Thin metal straps hang a full tank under a drone's frame, and they would sway sideways in a rough landing. This part ties a left and a right strap together. Depths are from the frame plate's underside.

- Straps: 25 mm wide, 3 mm thick, upright, inner faces 244 mm apart.
- Plain 4.5 mm holes in each strap's middle, for M4 screws and nuts, at 23 and 97 mm down.
- Below lies the tank's top: 107 mm down, and 104 mm in a band about 120 mm wide in the middle.
- Sideways load: 162 N on this pair of straps, from the tank.
- It must be light, and take spray and dust.
- Production: 120 a year.

The two straps and the brace form a portal, so the brace must hold the corners square. A sheet on edge does that with little mass: 2 mm 5052-H32, laser-cut, with a 25 mm flange bent up at each end to lie on the strap's inner face.

It is 90 mm high, from 13 to 103 mm down, so that both screws fit in each flange, 74 mm apart; that distance carries the corner's moment. The middle is cut out as an arch. This saves mass and leaves only the ends near the tank, outside its raised band.

The beam over the arch is 28 mm deep. Each strap carries 81 N from the tank's shoulder up to the frame plate, about 110 mm. Taken as hinged at both, it turns its corner of the brace with 8.9 N m. On 2 × 28² / 6 = 261 mm³ that is 34 MPa, and 5052-H32 yields at about 190. The arch's upper corners are rounded 20 mm.

The part in FreeCAD (millimetres):

```python
"""Tank brace. It lies on its web, with the flanges up (+z). Heights run along +y; the frame plate's underside is at y = 495."""

import FreeCAD as App
import Part
from FreeCAD import Vector

CLEAR = {3: 3.4, 4: 4.5, 5: 5.5}  # clearance holes
BEND_R = 3
HANGER_W = 25
HANGER_X = 122
BRACE_Z, BRACE_SCREW_Z, BRACE_BEAM, BRACE_ARCH = (392, 482), (398, 472), 28, (72, 108)  # an arch joins the two sides, against sway
BRACE_T = 2  # thickness of the sheet


def block(half_width, bottom, radius):
    """A block as long as the brace, up to the flanges' rims, with its two long bottom edges rounded."""
    box = Part.makeBox(2 * half_width, BRACE_Z[1] - BRACE_Z[0], HANGER_W - bottom, Vector(-half_width, BRACE_Z[0], bottom))
    edges = [e for e in box.Edges if abs(e.CenterOfMass.x) > 1 and e.CenterOfMass.z < bottom + 0.01]
    return box.makeFillet(radius, edges)


def brace_arch():
    """The opening under a brace, in (x, height)."""
    low, high = BRACE_Z[0] - 1, BRACE_Z[1] - BRACE_BEAM
    points = [Vector(BRACE_ARCH[1], low, 0), Vector(BRACE_ARCH[0], high, 0), Vector(-BRACE_ARCH[0], high, 0), Vector(-BRACE_ARCH[1], low, 0)]
    arch = Part.Face(Part.makePolygon(points + points[:1])).extrude(Vector(0, 0, BRACE_T))
    corners = [e for e in arch.Edges if abs(e.CenterOfMass.x) > 1 and e.CenterOfMass.y > high - 0.01]
    return arch.makeFillet(20, corners)


brace = block(HANGER_X, 0, BEND_R + BRACE_T).cut(block(HANGER_X - BRACE_T, BRACE_T, BEND_R))
brace = brace.cut(brace_arch())
for height in BRACE_SCREW_Z:
    brace = brace.cut(Part.makeCylinder(CLEAR[4] / 2, 2 * HANGER_X + 2, Vector(-HANGER_X - 1, height, HANGER_W / 2), Vector(1, 0, 0)))

result = brace.removeSplitter()
Part.show(result)
```
